- First gear of a small drive that lets a hand feel torque. The motor must also turn easily when the hand drives it.
- Motor: 0.064 N m continuous, on a 3 mm shaft with a flat 0.5 mm deep. The shaft ends 11.5 mm from the motor's face, and the flat starts at 5.5 mm.
- Driven wheel: on a parallel axis 16 mm away, with its teeth cut to match this part. It may be up to 26 mm across. Its face is 5 mm wide and starts 6 mm from the motor's face in two of the drives, 7.3 mm in the third.
- The wheel must give 0.21 N m continuously and 0.78 N m at peak, in both directions.
- As little backlash as possible.
- 240 a year.

The torques ask for at least 0.21 / 0.064 = 3.3:1. With module 0.4, 18 and 62 teeth give 3.44:1 and add up to exactly 16 mm between centres.

Eighteen teeth are just clear of undercut. I still shift the profile outward by 0.3 module, and the wheel inward by the same, because the small gear has the weaker roots. The tooth is thinned by only 0.01 mm for backlash.

At peak the teeth carry 0.78 / 0.0124 = 63 N. The pinion fills the flat, 5.5 to 11.5 mm from the face. It covers two of the wheels fully and the third over 4.2 mm, where root stress is about 63 / (4.2 × 0.4 × 0.31) = 120 MPa. That calls for steel, here 42CrMo4.

A 3.03 mm D bore takes the flat and leaves room for retaining compound, so reversals do not hammer it. About 1.7 mm of metal remains under the teeth. The blank is turned, the bore broached and the teeth hobbed.

The part in FreeCAD (millimetres):

```python
"""Pinion."""

import math
import FreeCAD as App
import Part
from FreeCAD import Vector

SLIP = 0.03  # play of pilots and sliding seats
FLAT = 0.5  # depth of the flat on a shaft
MODULE = 0.4
PINION_TEETH = 18
SHIFT = 0.3
BACKLASH = 0.01
SMALL_SHAFT = 3
PINION_Z = (5.5, 11.5)


def polar(r, angle):
    return Vector(r * math.cos(math.radians(angle)), r * math.sin(math.radians(angle)), 0)


def gear_outline(module, teeth, shift, backlash):
    """Teeth of 20 degrees, one of them on +X. Each flank is drawn as one arc, up to about 0.01 mm off the true involute, which the hob cuts."""
    pitch_r, slant = module * teeth / 2, math.radians(20)
    base_r, tip_r, root_r = pitch_r * math.cos(slant), pitch_r + module * (1 + shift), pitch_r - module * (1.25 - shift)
    unwound = lambda r: math.tan(a := math.acos(min(base_r / r, 1))) - a
    half = lambda r: math.degrees((math.pi / 2 + 2 * shift * math.tan(slant) - backlash / module) / teeth + unwound(pitch_r) - unwound(r))
    radii, step, edges = (root_r, (root_r + tip_r) / 2, tip_r), 360 / teeth, []
    for k in range(teeth):
        rise = [polar(r, k * step - half(r)) for r in radii]
        fall = [polar(r, k * step + half(r)) for r in radii[::-1]]
        edges += [Part.Arc(*rise).toShape(), Part.Arc(rise[2], polar(tip_r, k * step), fall[0]).toShape(),
                  Part.Arc(*fall).toShape(), Part.makeLine(fall[2], polar(root_r, (k + 1) * step - half(root_r)))]
    return Part.Face(Part.Wire(edges))


def d_bore(d, flat):
    """A bore for a shaft with a flat toward +X."""
    x = d / 2 - flat
    y = math.sqrt((d / 2) ** 2 - x ** 2)
    top, bottom = Vector(x, y, 0), Vector(x, -y, 0)
    return Part.Face(Part.Wire([Part.Arc(top, Vector(-d / 2, 0, 0), bottom).toShape(), Part.makeLine(bottom, top)]))


outline = gear_outline(MODULE, PINION_TEETH, SHIFT, BACKLASH).translated(Vector(0, 0, PINION_Z[0]))
pinion = outline.extrude(Vector(0, 0, PINION_Z[1] - PINION_Z[0]))
pinion = pinion.cut(d_bore(SMALL_SHAFT + SLIP, FLAT).extrude(Vector(0, 0, PINION_Z[1])))

result = pinion
Part.show(result)
```
